This arm carries the left drive wheel of an indoor robot, left as seen from the robot's front, and lets it move 10 mm up and down. Places are in mm: outward from the robot's middle plane, forward of the wheel's axis, and up from the floor.

- Pivot: a 10 mm pin, 210 forward and 72 up, in a clevis open from 39 to 99 outward. Two flanged bushes of 14 mm outside diameter run on it; each flange takes 0.9.
- Axle: 20 mm, with flats 17 apart above and below, 82.5 up, gripped from 110 to 140 outward. A clamp plate presses on the upper flat with two M6 screws, 44 apart fore and aft.
- A brake sits against the outer side at 140, with two M4 screws 64 apart at axle height.
- A castor sweeps a radius of 63.6 round a point 175 outward and 158 forward.
- A rubber stop below the axle, 125 outward, tops out at 50 up.
- Load: 600 N upward at the tyre, 200 outward, with the wheel on its upper stop at 125.
- Hands reach it from below. 20 a year.

Pivot and axle sit at different distances from the middle plane, so the arm runs slantwise between them. Its outer edge is cut back from 98 to 140 mm outward, which leaves about 10 mm to the castor's sweep.

At full bump the wheel pushes 75 mm outboard of the stop: 600 N × 75 mm = 45 Nm of twist. The weakest section is the 14 mm left under the axle's slot: 45 Nm / 20 mm = 2.25 kN between screws 44 mm apart makes 25 MPa there. The clamp screws bend it far more: at the usual 10 Nm they pull about 10 kN each, and 20 kN over the same 44 mm makes 224 MPa, 250 in all, where 6061-T6 yields at 240. So they are tightened to 6 Nm only: 12 kN makes 135 MPa, 160 in all, and still keeps the axle seated along its whole 30 mm up to 12 kN × 30 mm / 6 = 60 Nm. Aluminium 6061-T6 then holds 1.5 times over, and a plain block milled mostly from above suits 20 a year.

The underside lies at 60 mm, which gives the 10 mm of travel to the lower stop. The axle drops into an open slot 20.05 mm wide. The arm's top ends 0.5 mm below the axle's upper flat, so the clamp bears on the axle and not on the arm.

The boss is 58 mm wide, which leaves 0.2 mm of play between the bushes' flanges and the clevis. The outline's edges are chamfered 0.4 mm for the hands.

The model, in OpenSCAD:

```openscad
// Left arm, seen from the robot's front. The origin is on the floor, in the robot's middle plane and below the wheel's axis; outward is -x, forward -y and up +z.

$fn = 96;
eps = 0.01;

EDGE_BREAK = 0.4; // for the hands that reach the arm from below
TYRE_D = 165;
AXLE_Z = TYRE_D / 2;
AXLE_D = 20;
AXLE_FLATS = 17;
BRAKE_HOLES = 64;
LEAD_IN = 0.5;
PIVOT_Y = -210;
PIVOT_Z = 72;
ARM_LOW = 60;
ARM_HIGH = 90.5;
ARM_BOSS = [40, 98];
ARM_END = [110, 140];
ARM_BUSH = 14;
SPRING_X = (ARM_END[0] + ARM_END[1]) / 2;
CLAMP_SCREWS = 44;

PITCH_M6 = 1.0;
CLEAR_M4 = 4.5;
SIDES = [1, -1];

ARM_OUTLINE = [
    [ARM_BOSS[0], PIVOT_Y - 15], [ARM_BOSS[1], PIVOT_Y - 15], [ARM_BOSS[1], PIVOT_Y + 60], [ARM_END[1], -48],
    [ARM_END[1], 40], [ARM_END[0], 40], [ARM_END[0], -44], [ARM_BOSS[0], PIVOT_Y + 24],
];
ARM_RADII = [3, 3, -9, 3, 3, 3, -9, 3]; // negative at inner corners
AXLE_SLOT = AXLE_D + 0.05;
CLAMP_THREAD = 15;

// Outward normal of an edge of a counterclockwise outline.
function normal(a, b) = [b[1] - a[1], a[0] - b[0]] / norm(b - a);

// The outline with its corners rounded, then moved inward by inset.
function rounded(points, radii, inset = 0) =
    let (n = len(points))
    [
        for (i = [0 : n - 1])
            let (
                n1 = normal(points[(i + n - 1) % n], points[i]),
                n2 = normal(points[i], points[(i + 1) % n]),
                centre = points[i] - radii[i] * (n1 + n2) / (1 + n1 * n2),
                start = atan2(n1[1], n1[0]),
                turn = atan2(cross(n1, n2), n1 * n2),
                steps = ceil($fn * abs(turn) / 360)
            )
            for (k = [0 : steps])
                let (a = start + turn * k / steps)
                centre + (radii[i] - inset) * [cos(a), sin(a)]
    ];

// The arm's plate, with its top and bottom edges chamfered.
module plate() {
    full = rounded(ARM_OUTLINE, ARM_RADII);
    small = rounded(ARM_OUTLINE, ARM_RADII, EDGE_BREAK);
    n = len(full);
    polyhedron(
        points = [
            for (p = small) [p[0], p[1], ARM_LOW],
            for (p = full) [p[0], p[1], ARM_LOW + EDGE_BREAK],
            for (p = full) [p[0], p[1], ARM_HIGH - EDGE_BREAK],
            for (p = small) [p[0], p[1], ARM_HIGH],
        ],
        faces = [
            [for (i = [0 : n - 1]) i],
            for (k = [0 : 2], i = [0 : n - 1])
                let (j = (i + 1) % n)
                [k * n + i, (k + 1) * n + i, (k + 1) * n + j, k * n + j],
            [for (i = [n - 1 : -1 : 0]) 3 * n + i],
        ],
        convexity = 6
    );
}

// A blind thread below z = 0, with its drill three pitches deeper.
module tap_hole(d, pitch, deep) {
    translate([0, 0, -deep])
        cylinder(d = d, h = deep + eps);
    translate([0, 0, -deep - 3 * pitch])
        cylinder(d = d - pitch, h = deep + 3 * pitch);
}

// The pivot's bore along x, with a lead-in at both ends.
module pivot_bore() {
    span = ARM_BOSS[1] - ARM_BOSS[0];
    r = ARM_BUSH / 2;
    translate([ARM_BOSS[0], PIVOT_Y, PIVOT_Z])
        rotate([90, 0, 90])
            rotate_extrude()
                polygon([
                    [0, -eps], [r + LEAD_IN + eps, -eps], [r, LEAD_IN],
                    [r, span - LEAD_IN], [r + LEAD_IN + eps, span + eps], [0, span + eps],
                ]);
}

module swing_arm() {
    difference() {
        plate();
        translate([SPRING_X - 20, -AXLE_SLOT / 2, AXLE_Z - AXLE_FLATS / 2])
            cube([40, AXLE_SLOT, AXLE_D]);
        for (sy = SIDES)
            translate([SPRING_X, sy * CLAMP_SCREWS / 2, ARM_HIGH])
                tap_hole(6, PITCH_M6, CLAMP_THREAD);
        pivot_bore();
        for (sy = SIDES)
            translate([SPRING_X, sy * BRAKE_HOLES / 2, AXLE_Z])
                rotate([90, 0, 90])
                    cylinder(d = CLEAR_M4, h = 32, center = true);
    }
}

mirror([1, 0, 0])
    swing_arm();
```
